- Carries a plug and its leads from a motor's winding past the brake, so that the plug meets its window blind when the motor is closed.
- Datum: rear face of the connection board, distances rearward; radii from the motor's axis.
- It stands on the board; resin covers the first 2 mm.
- Plug: 5.2 mm thick, 18 mm long, centred at R 32.5, from 30.1 mm on. One of the two uses has a plug 13 mm wide with three 2 mm leads, the other one 8.8 mm wide.
- The window's wall starts at 39.6 mm and leaves 0.4 mm round the plug.
- The earthed steel brake slides over it from 4.8 to 39.6 mm, in a notch 20 mm wide with its floor at R 28.5 and 3.2 mm radii in the floor's corners.
- Housing bore: R 39.3.
- 460 V, next to hot windings.
- 8,000 a year.

The plug has to arrive within 0.4 mm after standing free on the board, so I want a stiff section: a channel, open outward, with its floor toward the brake. Floor and side walls also keep live leads off the earthed steel.

It is moulded in glass-filled PPS, which takes the heat beside the winding and stays rigid. The channel draws straight out of the mould, with 1° inside and 0.5° outside. Only the end on the board is square, without draft: with the 0.5° there too, a guide seated flat tips outward, and the plug's nose, 48.1 mm from the board, arrives 0.42 mm off, which is more than the 0.4 mm allowed. The square end still leaves the mould, since the part shrinks away from it lengthwise.

The length is 38.5 mm, which ends 1.1 mm short of the wall and grips the first 8.4 mm of the plug for gluing. Inside, 13.2 mm takes the 13 mm plug with 0.1 mm a side; the narrow plug is glued to the same floor, but has 2.2 mm a side and nothing to centre it. So it is glued in a jig, which holds it in the channel's middle, within 0.1 mm like the wide one, while the glue sets. The floor is 1 mm thick, from R 28.9 to R 29.9, and clears the floor of the brake's notch by 0.4 mm; sharp edges clear the notch's rounded corners by only 0.2 mm, so a guide that leans inward strikes the brake while its plug is still within the 0.4 mm. Both edges therefore have a 0.5 mm bevel along their whole length, which leaves 0.36 mm there; with the plug's nose 0.4 mm off, the guide's end moves 0.4 × 38.5 / 48.1 = 0.32 mm. The walls, 1.2 mm at the foot, reach R 38.2, and their outer corners pass the housing with 0.3 mm to spare.

The model, in FreeCAD:

```python
"""Lead guide."""

import math
import FreeCAD as App
import Part
from FreeCAD import Vector

WAY_R = 32.5
LEAD_PLUG_T = 5.2
GUIDE_L, GUIDE_W, GUIDE_T, GUIDE_WALL, GUIDE_TO = 38.5, 15.6, 1, 1.2, 38.2
GUIDE_FLOOR = WAY_R - LEAD_PLUG_T / 2
GUIDE_BACK = GUIDE_FLOOR - GUIDE_T


def both_sides(corners):
    return corners + [(-y, z) for y, z in reversed(corners)]


def outline(corners):
    """A face across the guide from corners (y, z)."""
    points = [Vector(0, y, z) for y, z in corners]
    return Part.Face(Part.makePolygon(points + points[:1]))


def lean(depth, degrees):
    """What a drafted diameter gains over a depth."""
    return 2 * depth * math.tan(math.radians(degrees))


def make_lead_guide():
    """A channel that carries a plug, and keeps its leads against the housing, clear of the brake. Its x runs rearward from the board; its z points away from the motor's axis and starts at R 28.9."""
    half, height = GUIDE_W / 2 - GUIDE_WALL, GUIDE_TO - GUIDE_BACK
    taper = lean(height, 0.5) / 2

    # bevels the floor's edges by 0.5 to clear the corners of the brake's notch
    bevel = 0.5 / (1 + taper / height)
    guide = outline(both_sides([
        (GUIDE_W / 2 - 0.5, 0),
        (GUIDE_W / 2 - 0.5 + bevel, bevel),
        (GUIDE_W / 2 - taper, height),
    ])).extrude(Vector(GUIDE_L, 0, 0))

    # the end on the board is square, the rear end is drafted
    side = Part.Face(Part.makePolygon([
        Vector(-1, -GUIDE_W, 0),
        Vector(GUIDE_L, -GUIDE_W, 0),
        Vector(GUIDE_L - taper, -GUIDE_W, height),
        Vector(-1, -GUIDE_W, height),
        Vector(-1, -GUIDE_W, 0),
    ])).extrude(Vector(0, 2 * GUIDE_W, 0))
    guide = guide.common(side)

    channel = outline(both_sides([
        (half, GUIDE_T),
        (half + lean(height, 1) / 2, height + GUIDE_T),
    ])).extrude(Vector(GUIDE_L, 0, 0))
    floor_edges = [e for e in channel.Edges
                   if e.BoundBox.XLength > 1 and abs(e.CenterOfMass.z - GUIDE_T) < 0.01]
    channel = channel.makeFillet(0.4, floor_edges)

    return guide.cut(channel).removeSplitter()


result = make_lead_guide()
Part.show(result)
```
